We need the lower body cover of a training drone, 200 a year. Datum: body centre at stem height, z up, nose toward −y.

- The upper cover meets it at z = 0.
- Four M3 threaded posts end at (±70, ±122), z = −42, to hang it from.
- Four 40 mm stems leave on the diagonals at z = 0, in rubber collars with a 46 mm neck, seated 178 mm out.
- Leg sockets are pushed up from below once the cover is on. They are 49 mm wide along y, centred on y = ±72, and span x = ±96 to ±156.
- Battery leads enter at (−81, −6) and (−74, 10), in snap-in grips for 12 × 10.8 mm holes.
- A radio, 50 × 30 mm, hangs at (0, −110) and is serviced from below.
- The lead of a satellite aerial outside enters through the seam at (−137.5, −30), z = 0, in a grommet for a 12 mm hole.
- A status lamp, 16 mm wide and 90 mm long along y, is stuck on underneath, centred on (−28, −17), where its lead goes in.
- Aerials are stuck inside, and want distance from a metal plate whose underside is at z = −27.

It works in sun and dust and carries no flight load.

The cover has to let radio through, stand sun and take a deep, uneven form, so I mould it in ASA with a 2.2 mm wall and 1.5° of draft.

The floor steps down where room is needed: −46 mm under the corners, −60 mm where the battery leads enter and −68 mm in the belly. An aerial on the belly's floor lies about 38 mm below the metal plate.

Bosses rise to the four posts, and wells below them take the screw heads. Each leg socket gets a 37 × 51 mm window that runs out into an arch in the side wall, so it passes with the cover in place. A 70 × 36 mm opening, with two pilot holes beside it for a hatch, gives access to the radio.

Along the seam a lip 1 mm thick and 2 mm high locates the upper cover. The seam is cut away in half rounds for the collars. Four 4 mm holes drain the corners.

CAD program (CadQuery, mm):

```python
"""Lower shell."""

import math
import cadquery as cq

ARM_Z = 536  # stems and booms above the floor
STEM_ANGLES = (45, 135, 225, 315)
DRAFT = 1.5
CLEAR = {3: 3.4, 4: 4.5, 5: 5.5}
SHELL_WALL = 2.2
SHELL_FLOOR = -46
SHELL_WING = -60
SHELL_BELLY = -68
SHELL_FACE = 178  # the four faces that the stems leave by
SHELL_CORNERS = ((61, 141, 3), (71.5, 180.2, 20), (146.7, 105, 12), (137.5, 40, 40))  # x, y, radius; one quarter
BELLY_HALF, BELLY_BACK, WING_REACH, WING_HALF = 58, 52, 108, 40
SEAM_H = 2
SEAM_TONGUE = 1
COLLAR_D = 56
COLLAR_NECK = 46
DRAIN_AT, LEAD_AT, CORD_HOLE = (83, 156), ((-81, -6), (-74, 10)), (12, 10.8)  # holes with two flats for the cord grips of plus and minus
HATCH_Y = -110
HATCH_SCREW_X = 42
STATUS_AT = (-28, -17)
AERIAL_NOTCH_Y, AERIAL_HOLE = -30, 12
PLATE_T = 2
CLAMP_H = 50
POST_AT, POST_UNDER = (70, 122), 15
SPLAY = 15.5
STRUT_Y = 72
TRACK = 520
FOAM_D = 40
SOCKET_WINDOW_X, SOCKET_WINDOW = -10.5, (37, 51, 6)  # its flange passes the shell's floor
SKID_Z = FOAM_D / 2
PLATE_Z = CLAMP_H / 2 + PLATE_T  # outer faces of the plates, from the stems
STRUT_TOP = (ARM_Z - PLATE_Z - SKID_Z) / math.cos(math.radians(SPLAY))  # along the strut, from the skid's axis
STRUT_TOP_X = TRACK / 2 - STRUT_TOP * math.sin(math.radians(SPLAY))
SHELL_SIDE = SHELL_CORNERS[-1][0]


def downward(z):
    return cq.Plane((0, 0, z), (1, 0, 0), (0, 0, -1))


def four(x, y):
    return [(x, y), (-x, y), (-x, -y), (x, -y)]


def turned(body, angle):
    return body.rotate((0, 0, 0), (0, 0, 1), angle)


def outline(corners, plane="XY"):
    """A closed wire through corners (u, v) or (u, v, radius), ready to extrude."""
    if sum(a[0] * b[1] - a[1] * b[0] for a, b in zip(corners, [*corners[1:], corners[0]])) < 0:
        corners = corners[::-1]
    face = cq.Face.makeFromWires(cq.Wire.makePolygon([cq.Vector(c[0], c[1], 0) for c in corners], close=True))
    for c in corners:
        if len(c) > 2 and c[2]:
            corner = min(face.Vertices(), key=lambda v: math.hypot(v.X - c[0], v.Y - c[1]))
            face = face.fillet2D(c[2], [corner])
    workplane = cq.Workplane(plane)
    return workplane.newObject([face.outerWire().moved(workplane.plane.location)]).toPending()


def whole(quarter):
    """All corners of an outline that is symmetric about X and Y, from one quarter of them."""
    half = [*quarter, *[(c[0], -c[1], *c[2:]) for c in reversed(quarter)]]
    return [*half, *[(-c[0], *c[1:]) for c in reversed(half)]]


def rounded(width, height, r):
    return cq.Sketch().rect(width, height).vertices().fillet(r)


def drafted(plan, depth, draft):
    """A loft from a level outline down to a narrower one."""
    top = plan.val()
    bottom = top.offset2D(-depth * math.tan(math.radians(draft)), "intersection")[0]
    return cq.Workplane(obj=cq.Solid.makeLoft([top, bottom.translate(cq.Vector(0, 0, -depth))]))


def post(x, y, z0, z1, r, draft=DRAFT):
    """A drafted boss or core pin of radius r at z0, which narrows toward z1."""
    h = abs(z1 - z0)
    return cq.Workplane(obj=cq.Solid.makeCone(r, r - h * math.tan(math.radians(draft)), h, cq.Vector(x, y, z0), cq.Vector(0, 0, z1 - z0)))


def rod(start, way, length, d):
    return cq.Workplane(obj=cq.Solid.makeCylinder(d / 2, length, cq.Vector(*start), cq.Vector(*way)))


def shell_plan(inset, plane="XY"):
    plan = outline(whole(SHELL_CORNERS), plane)
    return plan.offset2D(-inset) if inset else plan


def lower_form(inset):
    """The lower shell's outside, or its room: four corner housings with leaning facets, over a belly with two shallower wings."""
    floor, belly, half = SHELL_FLOOR + inset, SHELL_BELLY + inset, BELLY_HALF - inset
    wing_plan = outline([(x, y, 10 - inset) for x, y in four(WING_REACH - inset, WING_HALF - inset)], downward(floor))
    wings = drafted(wing_plan, SHELL_FLOOR - SHELL_WING, 3).edges("<Z").fillet(3 - inset)
    belly_plan = outline(
        [(half, 190), (-half, 190), (-half, inset - BELLY_BACK, 10 - inset), (half, inset - BELLY_BACK, 10 - inset)],
        downward(floor),
    )
    below = (
        cq.Workplane("XY")
        .box(400, 400, 40, centered=(True, True, False))
        .translate((0, 0, floor - 40))
        .cut(drafted(belly_plan, 30, 3))
    )
    facet = (
        outline([(SHELL_FACE + 1 - inset, -2), (SHELL_FACE - 8 - inset, -50), (200, -50), (200, -2)], "XZ")
        .extrude(75, both=True)
        .cut(rod((150, 0, 0), (1, 0, 0), 60, COLLAR_D - 2 * inset))
    )
    flank = outline([(147 - inset, -18), (137.5 - inset, -50), (160, -50), (160, -18)], "XZ").extrude(130, both=True)
    form = (
        drafted(shell_plan(inset, downward(0)), -belly, DRAFT)
        .cut(below)
        .edges("<Z")
        .fillet(3 - inset)
        .union(wings)
    )
    for a in STEM_ANGLES:
        form = form.cut(turned(facet, a))
    for a in (0, 180):
        form = form.cut(turned(flank, a))
    return form


def seam_openings():
    """The seam is open round the collars, and round the grommet of the aerial's lead."""
    neck = rod((SHELL_FACE - 8, 0, 0), (1, 0, 0), 20, COLLAR_NECK)
    return [turned(neck, a) for a in STEM_ANGLES] + [rod((5 - SHELL_SIDE, AERIAL_NOTCH_Y, 0), (-1, 0, 0), 10, AERIAL_HOLE)]


def flatted(d, flats):
    """A round with two flats, which face Y."""
    return cq.Sketch().circle(d / 2).rect(2 * d, flats, mode="i")


def lower_hollows():
    """What the lower shell lacks on its outside: an arch for each leg socket, and the screw wells."""
    arch = outline(
        [(-19.5, -52), (19.5, -52), (18, -PLATE_Z + 5, 12), (-18, -PLATE_Z + 5, 12)],
        cq.Plane.named("YZ", (STRUT_TOP_X - 16, 0, 0)),
    ).extrude(50)
    arches = [turned(arch.translate((0, y, 0)), a) for a in (0, 180) for y in (-STRUT_Y, STRUT_Y)]
    return arches + [post(x, y, SHELL_FLOOR - 1, -PLATE_Z - POST_UNDER - SHELL_WALL, 3.8) for x, y in four(*POST_AT)]


def make_lower_shell():
    hatch_screws = [(x, HATCH_Y) for x in (-HATCH_SCREW_X, HATCH_SCREW_X)]
    notch = cq.Workplane("XY").box(10, AERIAL_HOLE + 6, SEAM_H, centered=(True, True, False))
    shell = (
        lower_form(0)
        .union(shell_plan(SHELL_WALL - SEAM_TONGUE).extrude(SEAM_H))
        .cut(shell_plan(SHELL_WALL).extrude(SEAM_H))
        .cut(notch.translate((-SHELL_SIDE, AERIAL_NOTCH_Y, 0)))
        .cut(lower_form(SHELL_WALL))
    )
    for x, y in four(*POST_AT):
        shell = shell.union(post(x, y, SHELL_FLOOR + 1, -PLATE_Z - POST_UNDER, 5.8))
    for x, y in hatch_screws:
        shell = shell.union(post(x, y, SHELL_BELLY + 1, SHELL_BELLY + 9, 3.1))
    for hollow in lower_hollows() + seam_openings():
        shell = shell.cut(hollow)
    shell = (
        shell.copyWorkplane(cq.Workplane("XY", origin=(0, 0, SHELL_FLOOR)))
        .pushPoints(four(*POST_AT))
        .circle(CLEAR[3] / 2)
        .cutBlind(4)
        .pushPoints(four(*DRAIN_AT))
        .circle(2)
        .cutBlind(4)
        .pushPoints(four(STRUT_TOP_X + SOCKET_WINDOW_X, STRUT_Y))
        .placeSketch(rounded(*SOCKET_WINDOW))
        .cutBlind(4)
    )
    shell = (
        shell.copyWorkplane(cq.Workplane("XY", origin=(0, 0, SHELL_BELLY)))
        .pushPoints([(0, HATCH_Y)])
        .placeSketch(rounded(70, 36, 5))  # the radio comes out under the hatch
        .cutBlind(9)
        .pushPoints([STATUS_AT])
        .circle(4.5)  # for the status lamp's lead
        .cutBlind(9)
        .pushPoints(hatch_screws)
        .circle(1.15)
        .cutBlind(9)
    )
    return (
        shell.copyWorkplane(cq.Workplane("XY", origin=(0, 0, SHELL_WING)))
        .pushPoints(LEAD_AT)
        .placeSketch(flatted(*CORD_HOLE))
        .cutBlind(SHELL_WALL)
    )


result = make_lower_shell()
```
